This is the fixed half of a small shear that cuts plastic twist tie with a steel wire in it, up to 2.5 million times a year.

Datum: the moving blade's shearing face x = 0, top of the blade guide z = 0, back face of the guide y = 0.
- The blade comes up from below, 20 mm wide (y = 0 to −20), and ends 1 mm above z = 0. It is 10 mm thick and runs in the middle of a slot 10.1 mm wide in the guide, with 0.05 mm of play to either side.
- The tie, 4 mm wide, lies just under z = 0, centred on y = −13, and comes from −x.
- Shear gap: 0.1 mm at most, without touching.
- Seat: the guide's flat top, from x = −27 to the blade, y = 0 to −26.
- M3 threads in the seat at x = −14, y = −4.5 and −21.
- The blade pushes with 157 N.
- Must be replaceable from above.

The cutting edge has to stay sharp against steel wire, so I use O1 tool steel: milled soft, hardened, then ground on both faces and the bevel.

It is a flat plate, 5 mm thick, that covers the seat. Its lower front edge ends 0.05 mm short of the blade, when that stands in the middle of its slot. Above that edge the front leans back at 60 degrees, so the blade passes only an edge and not a face. The bevel can be ground again lightly, as the screw holes let the plate move 0.2 mm forward.

In a slot 10.1 mm wide the blade can touch the plate: its play makes the gap anything from 0 to 0.1 mm. I therefore ask the guide's designer for a slot 10.05 mm wide at most, which leaves the blade 0.05 mm of play in all. The plate must not be fitted before the slot is that narrow. The screw holes are too loose to set the gap. So, with the air off and vented, raise the blade, push it away from the plate, set the plate against it with a 0.08 mm feeler between and tighten the screws. The gap then stays between 0.03 and 0.08 mm.

The blade tries to lift the front. About the rear end, 157 N × 27 / 13 puts some 325 N on the two M3 screws together, which they hold. At the screw holes the plate bends with 157 N × 14 mm over 19 mm of remaining width: about 27 MPa. The screws go in from above, so a worn plate comes off without touching the blade.

The part in FreeCAD (millimetres):

```python
"""Anvil. Here x = 0 is the middle of the blade, so its shearing face, the brief's x = 0, lies at x = -5; y and z are as in the brief."""

import math
import FreeCAD as App
import Part
from FreeCAD import Vector

CLEARANCE = {3: 3.4, 4: 4.5, 5: 5.5, 6: 6.6, 8: 9, 10: 11}
BLADE = (10, 20, 48)
GUIDE_X, GUIDE_T = (-32, 14), 26
ANVIL_T, ANVIL_BEVEL, ANVIL_EDGE = 5, 60, -BLADE[0] / 2 - 0.05
ANVIL_HOLES = [Vector(-19, y, 0) for y in (-21, -4.5)]

points = [
    (GUIDE_X[0], 0),
    (ANVIL_EDGE, 0),
    (ANVIL_EDGE - ANVIL_T / math.tan(math.radians(ANVIL_BEVEL)), ANVIL_T),
    (GUIDE_X[0], ANVIL_T),
]
outline = Part.makePolygon([Vector(x, -GUIDE_T, z) for x, z in points + points[:1]])
anvil = Part.Face(outline).extrude(Vector(0, GUIDE_T, 0))

for p in ANVIL_HOLES:
    anvil = anvil.cut(Part.makeCylinder(CLEARANCE[3] / 2, ANVIL_T, p))

result = anvil
Part.show(result)
```
